The only seal in a burette's dosing valve: a bar presses this tube flat against a pin, and releases it to let titrant run to the jet. Datum: the pinch point, z up.

- Glass outlet above: end at z = 10, olive crest 6.4 mm, widening from z = 23.
- Pinch: both sides rounded, 2.6 mm apart when shut, with at most 24 N. It must hold 4 kPa. There is 15 mm of width for the flattened tube.
- Fully open, the gap is 8.6 mm, and a new tube must slip through.
- Passage above: 9.9 mm at its narrowest. Below z = −7 it runs through a bore of 10 mm or more, 30 degrees from vertical, 35 mm long.
- Jet: 6.5 mm olive; its glass fills the tube from 45 to 64 mm along that slant.
- No trapped air after priming.
- Dilute acids and alkalis, 5 to 40 °C. Changed by hand; 5,000 a year, plus spares.

It must flatten easily and spring open again after weeks, which natural rubber does best. I take extruded tubing of 40 Shore A, 5 mm bore and 9 mm outside, cut to about 93 mm.

Two 2 mm walls in a 2.6 mm gap are squeezed to 0.65 of their thickness. I estimate 21 N for that, within the 24 N but without much to spare, so it needs testing. Flat, the tube is about 12 mm wide and fits the 15 mm.

The 5 mm bore is stretched 1.3 times over the olives, which holds without clips. It is also narrow enough for the titrant to drive air ahead of it. At 9 mm outside it passes the 9.9 mm opening freely, and the 8.6 mm gap with a slight squeeze.

Rubber kept flat takes a set in time, so this is a wearing part. Permanganate and iodine would attack it.

The model, in FreeCAD:

```python
"""Hose. Tubing 5 x 2, 40 Shore A.

The origin is on the glass outlet's axis, level with the pinch point, which lies 3.2 mm from it towards the jet (-x).
"""

import math

import FreeCAD as App
import Part
from FreeCAD import Vector

JET_ANGLE = 30
GUIDE_Z = -7
HOSE_D, HOSE_END = 9, 64  # of one section, without its swell over the jet
HOSE_BORE = 5  # so narrow that the titrant drives the air ahead of it
HOSE_TOP, HOSE_BEND_R = 22, 15
GUIDE = Vector(0, 0, GUIDE_Z)
GUIDE_DIR = App.Rotation(Vector(0, 1, 0), JET_ANGLE).multVec(Vector(0, 0, -1))


def rod(d):
    """A round rod of diameter d along the hose's centre line."""
    tangent = HOSE_BEND_R * math.tan(math.radians(JET_ANGLE / 2))
    bend_start = GUIDE + Vector(0, 0, tangent)
    bend_end = GUIDE + GUIDE_DIR * tangent

    top = Part.makeCylinder(d / 2, HOSE_TOP - bend_start.z, bend_start)
    disc = Part.Face(Part.Wire(Part.makeCircle(d / 2, bend_start)))
    bend = disc.revolve(bend_start - Vector(HOSE_BEND_R, 0, 0), Vector(0, 1, 0), JET_ANGLE)
    end = Part.makeCylinder(d / 2, HOSE_END - tangent, bend_end, GUIDE_DIR)
    return top.multiFuse([bend, end]).removeSplitter()


# at its free section: the olives stretch it, and the button's bar presses it flat against the pin
hose = rod(HOSE_D).cut(rod(HOSE_BORE))

result = hose
Part.show(result)
```
